Please design the screw that locks the iron's bed casting to the body of a hand plane. Two are used per plane, so 8,000 a year.

Take the body's seat as datum. Below it is a blind 7/32-20 hole (5.56 mm) with 11 mm of full thread. Above it lie the casting's foot, 6 mm thick with a slot 6.35 mm wide, and a washer 1.6 mm thick, 12 mm across with a 6.4 mm hole. The plane's iron passes overhead at 45°: at its closest 10.7 mm above the washer on the screw's axis, and lower towards the front.

At a knot the casting is pushed along the seat with 300 N, held by friction under both screws. Users slacken them now and then with a flat screwdriver. Workshops are damp.

With friction at 0.15, each screw must clamp with 300 / (2 × 0.15) = 1 kN. On a stress area of about 15 mm² that is 67 MPa, so ordinary free-cutting steel is enough. I turn the screw from bar, blacken it and oil it against damp, since the black layer alone hardly stops rust.

Foot and washer take 7.6 mm. A 16 mm shank leaves 8.4 mm in the body, one and a half diameters, and stops 2.6 mm short of the end of the full thread, so the screw can't bottom before it clamps.

The head is 9.3 mm across, which bears on the washer well outside its 6.4 mm hole and skims from 3/8 inch bar. It is 3.5 mm high: enough for a slot 1.2 mm wide and 1.4 mm deep with 2.1 mm of metal below. At the head's front edge the iron is still about 2 mm clear. A 0.8 mm chamfer on the tip helps the screw find its hole below the slotted foot.

The model, in CadQuery:

```python
"""Frog screw. The origin is the middle of the head's underside, 7.6 mm above the body's seat; the head points to +z."""

import cadquery as cq

THREAD_D = 5.56
TIP = 0.8
DRIVE_W = 1.2
DRIVE_DEPTH = 1.4

length, head_d, head_h, dome = 16, 9.3, 3.5, 0.5


def dome_radius(d, rise):
    return (d * d / 4 + rise * rise) / (2 * rise)


screw = (
    cq.Workplane("XZ")
    .moveTo(0, head_h)
    .lineTo(0, -length)
    .lineTo(THREAD_D / 2 - TIP, -length)
    .lineTo(THREAD_D / 2, -length + TIP)
    .lineTo(THREAD_D / 2, 0)
    .lineTo(head_d / 2, 0)
    .lineTo(head_d / 2, head_h - dome)
    .radiusArc((0, head_h), -dome_radius(head_d, dome))
    .close()
    .revolve(360, (0, 0, 0), (0, 1, 0))
)

slot = (
    cq.Workplane("XY", origin=(0, 0, head_h))
    .rect(30, DRIVE_W)
    .extrude(-DRIVE_DEPTH)
)

result = screw.cut(slot)
```
